A lifting unit's servo motor hangs in front of a right-angle gearbox. This part joins the motor to the gearbox's neck. Distances run forward from the neck's front face, on the drive axis.

- Neck: spigot 69.97 mm, 1.5 mm high. Four 5.5 mm holes on an 84 mm circle, at top, bottom and sides, lead to M5 threads that start 55 mm behind the face and are 14 mm deep.
- Motor: 110 mm square flange, 12 mm thick; spigot 95 mm, 5 mm high; four 9 mm holes on a 130 mm circle, at 45°.
- A shaft clamp spins on the axis, 50 mm across, and ends at 11 mm. With the motor fitted, a 4 mm key must reach its screw from above, at 5.5 mm, 17.5 mm right of the axis seen from the motor.
- Load: motor 7.1 kg, 216 mm long; torque 8 N m.
- The machine's frame lies 60 mm below the axis.
- Dust and coolant mist; 300 a year.

The plate must centre the motor on the neck, clear a spinning clamp and let a key in from above. It is milled from 6061-T6 block, which needs no pattern at 300 a year, and painted.

- **Thickness 17 mm:** 11 for the clamp, 5 for the motor's spigot and 1 of clearance. This also gives the M8 motor threads two diameters in aluminium.
- **Bores:** 70 mm right through fits the neck's spigot and clears the clamp by 10 mm. A 95 mm recess, 5.5 mm deep, takes the motor's spigot.
- **Neck screws:** their seats lie 13 mm below the motor face, so the 5 mm heads end 3 mm short of the motor's spigot. 4 mm of metal stays under them.
- **Outline 115 mm square, corners cut by 7 mm:** over 7 mm remains outside the M8 threads, and the frame is cleared by 2.5 mm.
- **Key hole:** 6.8 mm from the top edge, its outer 12 mm threaded M8 for a plug against mist.

The model, in CadQuery:

```python
"""Adapter. The neck's front face lies at z = 125; Z runs forward to the motor, and Y points up."""

import math
import cadquery as cq

BOX_CIRCLE = 84
NECK_END = 125
IN_SPIGOT = 70
SOCKET_END = 136
CLAMP_T = 11
CLAMP_X = 17.5
CLAMP_AT = SOCKET_END - CLAMP_T / 2
ADAPTER, ADAPTER_CHAMFER, ADAPTER_END, ADAPTER_SEAT, ACCESS, ACCESS_DEEP = 115, 7, 142, 129, 8, 12  # screw seats and the plug's thread
MOTOR_CIRCLE = 130
SPIGOT = 95
SPIGOT_H = 5
CLEAR = {4: (4.5, 7.5), 5: (5.5, 9), 6: (6.6, 11)}  # clearance hole and counterbore


def circle_of(d, count, start=0):
    return [(d / 2 * math.cos(a), d / 2 * math.sin(a)) for a in (math.radians(start + 360 * k / count) for k in range(count))]


def octagon(side, corner):
    a, b = side / 2, side / 2 - corner
    return [(a, b), (b, a), (-b, a), (-a, b), (-a, -b), (-b, -a), (b, -a), (a, -b)]


NECK_SCREWS = circle_of(BOX_CIRCLE, 4)
ADAPTER_RECESS = ADAPTER_END - SPIGOT_H - 0.5

plate = (
    cq.Workplane("XY", origin=(0, 0, NECK_END))
    .polyline(octagon(ADAPTER, ADAPTER_CHAMFER))
    .close()
    .extrude(ADAPTER_END - NECK_END)
    .copyWorkplane(cq.Workplane("XY", origin=(0, 0, ADAPTER_END)))
    .pushPoints([(0, 0)])
    .cboreHole(IN_SPIGOT, SPIGOT, ADAPTER_END - ADAPTER_RECESS)
    .pushPoints(circle_of(MOTOR_CIRCLE, 4, 45))
    .hole(8)
    .pushPoints(NECK_SCREWS)
    .cboreHole(CLEAR[5][0], CLEAR[5][1], ADAPTER_END - ADAPTER_SEAT)
    .copyWorkplane(cq.Workplane("ZX", origin=(CLAMP_X, ADAPTER / 2, CLAMP_AT)))
    .pushPoints([(0, 0)])
    .cboreHole(6.8, ACCESS, ACCESS_DEEP, ADAPTER / 2)  # for the key to the clamp screw
)

result = plate
```
